A microscope's viewing tube takes light from below to a binocular head on top and a camera on an arm to the left. Heights count from the underside, other positions from the tube's axis (right and rear positive).

- Mount below: round, 68 mm across, cut flat at x = ±33 and 28 mm behind the axis.
- Floor plate, 4 mm thick, let in flush: a 61.4 mm disc with an arm 51.4 mm wide, ending at x = -118.7. M3 screws from below at (-88, ±22), (-44, ±22), (18, 20).
- Head, about 1.2 kg: seat tilted 22.5° forwards, its centre 67 mm up. Three M3 screws on a 49 mm circle, one in front, run along the head's axis, tilted 45°. Two 3 mm pins at x = ±25, 6 mm forwards along the seat.
- Camera tube, 0.7 kg with camera: x = -91, 43 mm up, 24 mm light hole, M3 screws 18 mm to its left and right.
- Optics inside reach 34 mm up.
- Rod bush, 11 mm: right side, y = -20, 30 mm up.
- Wiped with ethanol; 2,000 a year.

The shell joins a round tower to a flat arm, is hollow, and has accurate faces only where something is mounted. At 2,000 a year that suits die-cast A380, painted. Milled from solid, most of the block would become chips.

The underside is fully open, so one core forms the whole inside and the floor plate closes it. The outside drafts are 0.7° on the tower and 1° on the arm. Ribs on the inner walls take the floor's M3 threads, 7 mm deep.

The camera group pulls with 7 N, 57 mm out from the tower's wall: 0.4 N m. Walls of 3 mm carry that easily.

The tilted top is 5 mm thick, because the head's screws thread into it. They cross it at 22.5°, so they find 5 / cos 22.5° = 5.4 mm of thread. A 3 mm wall would give 3.2 mm.

The tilted seat, the light holes and the bush's hole are machined after casting, because they place the head, the light and the rod.

The part in CadQuery (millimetres):

```python
"""Tube housing."""

import cadquery as cq
from math import cos, radians, sin, tan

WALL = 3
DRAFT = 0.7
TUBE_R = 34
ELBOW_H = 67
ARM_H = 43
ARM_HALF = 29
ARM_END = -122
FLOOR_T = 4
PORT_X = -91
ROD_Y = -20
ROD_Z = 30
FLOOR_SCREWS = [(-88, -22), (-88, 22), (-44, -22), (-44, 22), (18, 20)]
MITRE_WALL = 5
MITRE_PINS = [(-25, -6), (25, -6)]
SLEEVE_SCREWS = [(-18, 0), (18, 0)]
INCLINE = 45
NECK_L = 40
NECK_SCREW_R = 24.5
PITCH = 0.5


def tilted(angle, height=0):
    """A workplane leaning about X at the elbow, raised along its own normal."""
    s, c = sin(radians(angle)), cos(radians(angle))
    return cq.Workplane(cq.Plane((0, -height * s, ELBOW_H + height * c), (1, 0, 0), (0, -s, c)))


MITRE, HEAD_ON_TUBE = tilted(INCLINE / 2), tilted(INCLINE, NECK_L)


def oblong(length, width, r):
    return cq.Sketch().rect(length, width).vertices().fillet(r)


def tube_form(wall):
    arm_l = -ARM_END - wall
    arm = (
        cq.Workplane("XY", origin=(-arm_l / 2, 0, 0))
        .placeSketch(oblong(arm_l, 2 * (ARM_HALF - wall), 16 - wall))
        .extrude(ARM_H - wall, taper=1)
        .faces(">Z")
        .edges()
        .fillet(1 if wall else 2.5)
    )
    above = tilted(INCLINE / 2, -MITRE_WALL if wall else 0).rect(200, 200).extrude(100)
    return (
        cq.Workplane("XY")
        .circle(TUBE_R - wall)
        .extrude(90, taper=1.1 if wall else DRAFT)
        .cut(above)
        .union(arm)
    )


def tube_casting():
    room = tube_form(WALL)
    # ribs for the floor's screws
    rib = (
        cq.Workplane("XY", origin=((10 - 2.9) / 2, 0, FLOOR_T))
        .placeSketch(oblong(10 + 2.9, 2 * 2.9, 2.5))
        .extrude(80 - FLOOR_T, taper=-1)
    )
    for (x, y), outward in zip(FLOOR_SCREWS, (-90, 90, -90, 90, 48)):
        room = room.cut(rib.rotate((0, 0, 0), (0, 0, 1), outward).translate((x, y, 0)))
    return tube_form(0).cut(room)


def neck_screws():
    """Where the screws' heads bear inside the binocular head: 24.5 above the tilted seat, along the head's axis."""
    points = [(NECK_SCREW_R * cos(radians(a)), NECK_SCREW_R * sin(radians(a))) for a in (-90, 30, 150)]
    return [(x, y, 24.5 - NECK_L - y * tan(radians(INCLINE / 2))) for x, y in points]


result = (
    tube_casting()
    # tapped holes for the floor's screws
    .copyWorkplane(cq.Workplane("XY", origin=(0, 0, FLOOR_T)))
    .pushPoints(FLOOR_SCREWS)
    .circle(3 / 2)
    .cutBlind(7)
    .pushPoints(FLOOR_SCREWS)
    .circle((3 - PITCH) / 2)
    .cutBlind(7 + 3 * PITCH)
    # mitre: opening, neck screws and pins
    .copyWorkplane(MITRE)
    .hole(34, MITRE_WALL)
    .copyWorkplane(HEAD_ON_TUBE)
    .pushPoints([(x, y, z - 22.5) for x, y, z in neck_screws()])
    .hole(3, 9.5)
    .copyWorkplane(MITRE)
    .pushPoints(MITRE_PINS)
    .hole(2.98, MITRE_WALL)
    # port and sleeve screws in the arm's roof
    .copyWorkplane(cq.Workplane("XY", origin=(PORT_X, 0, ARM_H)))
    .hole(24, WALL)
    .copyWorkplane(cq.Workplane("XY", origin=(PORT_X, 0, ARM_H)))
    .pushPoints(SLEEVE_SCREWS)
    .hole(3.4, WALL)
    # rod
    .copyWorkplane(cq.Workplane("YZ", origin=(TUBE_R, ROD_Y, ROD_Z)))
    .hole(11, TUBE_R - 10)
)
```
